Closes the cell bay under a toy robot's head. Seen in plan, x is sideways from the head's middle and y rearward from a line 22.2 ahead of the ear pods' axis; z is up from that axis. All in mm.

- Opening in the floor, z -9.5 to -8.3: x ±24.8, y 23 to 35. Toward the front it widens to y 15.5 between x -4 and 17.5. Two bays at the rear, 6.4 wide at x ±14, reach y 35.8.
- Ahead of y 28 the head's underside bulges below this floor, to z -13 round the wider part, and the opening runs on down through it.
- Above the floor behind those bays there is free room to y 37.3, 2 high.
- An M2 nut is fixed at x 0, y 19.5, its lower face at z -5.9. The screw is 6 long, with 3.6 of its shank necked to 1.5 under the head.
- The AAA cell's underside is at z -7.85.
- Opening must take a tool, and the screw must not get lost.
- Made 200,000 times a year.

One screw is enough if the other edge is held by shape. Two hooks, 6 mm wide, reach 1 mm over the floor behind the rear bays; the lid goes in tilted, swings shut and is drawn up at the front.

The screw's hole is 1.7 mm, between the 1.5 mm neck and the 2 mm thread. The screw is threaded through once at assembly. After that its neck turns freely and the thread can't fall back out, so it stays with the lid.

The plate is 1.2 mm thick and flush with the floor, which leaves about 0.45 mm under the cell. Ahead of y 28 it lies sunk in the bulge, 3.5 mm deep at the tab. It has 0.2 mm of play all round, and its front tab follows the wider part of the opening and covers the screw's place.

ABS, injection moulded, parts on the outer face. The parting steps up under the hooks, so no slide is needed, and the gate is at the free tip of one hook, out of sight.

The part in OpenSCAD (millimetres):

```openscad
// Battery lid.

$fn = 96;

WALL = 1.2;  // outside
THIN_WALL = 1.0;  // ribs, spigots and the battery bay
REAR_FLOOR = -9.5;
CELL_AT = [29, -2.7];
BAY = [46.6, 11];
BAY_MOUTH = 24.8;
SCOOP_X = [4.5, 17];  // room for a fingertip beside the cell's plus end
SCOOP_Y = 16;
LID_SEAT = 0.5;
LID_TAB = 4;
LID_PLAY = 0.2;
LID_HOOK = [6, 1.2];
LID_HOOK_X = 14;
LID_SCREW_Y = 19.5;
LID_HOLE = 1.7;

BAY_FLOOR = REAR_FLOOR + WALL;
BAY_FRONT = CELL_AT[0] - BAY[1] / 2;
BAY_REAR = CELL_AT[0] + BAY[1] / 2;
LID_REAR = BAY_REAR + THIN_WALL + 0.3;  // at the hooks

eps = 0.01;

// The battery lid, with a tab over its screw and the scoop and an ear at each hook.
module lid_outline() {
    x = BAY_MOUTH - LID_PLAY;
    front = BAY_FRONT - LID_SEAT + LID_PLAY;
    rear = BAY_REAR + LID_SEAT - LID_PLAY;
    tab = SCOOP_Y - LID_SEAT + LID_PLAY;
    left = SCOOP_X[1] + LID_SEAT - LID_PLAY;
    right = LID_PLAY - LID_TAB;
    r = 2;

    translate([-x, front])
        square([2 * x, rear - front]);

    for (way = [-1, 1])
        translate([way * LID_HOOK_X - LID_HOOK[0] / 2, rear - 1])
            square([LID_HOOK[0], LID_REAR - LID_PLAY - rear + 1]);

    hull() {
        for (u = [right + r, left - r])
            translate([u, tab + r])
                circle(r);
        translate([right, front])
            square([left - right, 1]);
    }
}

// A hook over the opening's rear edge, drawn in (y, z).
module hook() {
    wide = LID_HOOK[0];
    reach = LID_HOOK[1];
    edge = LID_REAR - LID_PLAY;
    under = BAY_FLOOR + LID_PLAY;

    translate([-wide / 2, 0, 0])
        rotate([90, 0, 90])
            linear_extrude(wide)
                polygon([
                    [edge - 1.5, BAY_FLOOR - eps],
                    [edge, BAY_FLOOR - eps],
                    [edge, under],
                    [edge + reach, under],
                    [edge + reach, under + 1],
                    [edge - 1.5, under + 1]
                ]);
}

union() {
    difference() {
        translate([0, 0, REAR_FLOOR])
            linear_extrude(WALL)
                lid_outline();
        translate([0, LID_SCREW_Y, REAR_FLOOR - eps])
            cylinder(h = WALL + 2 * eps, d = LID_HOLE);
    }
    for (way = [-1, 1])  // hooks over the opening's rear edge
        translate([way * LID_HOOK_X, 0, 0])
            hook();
}
```
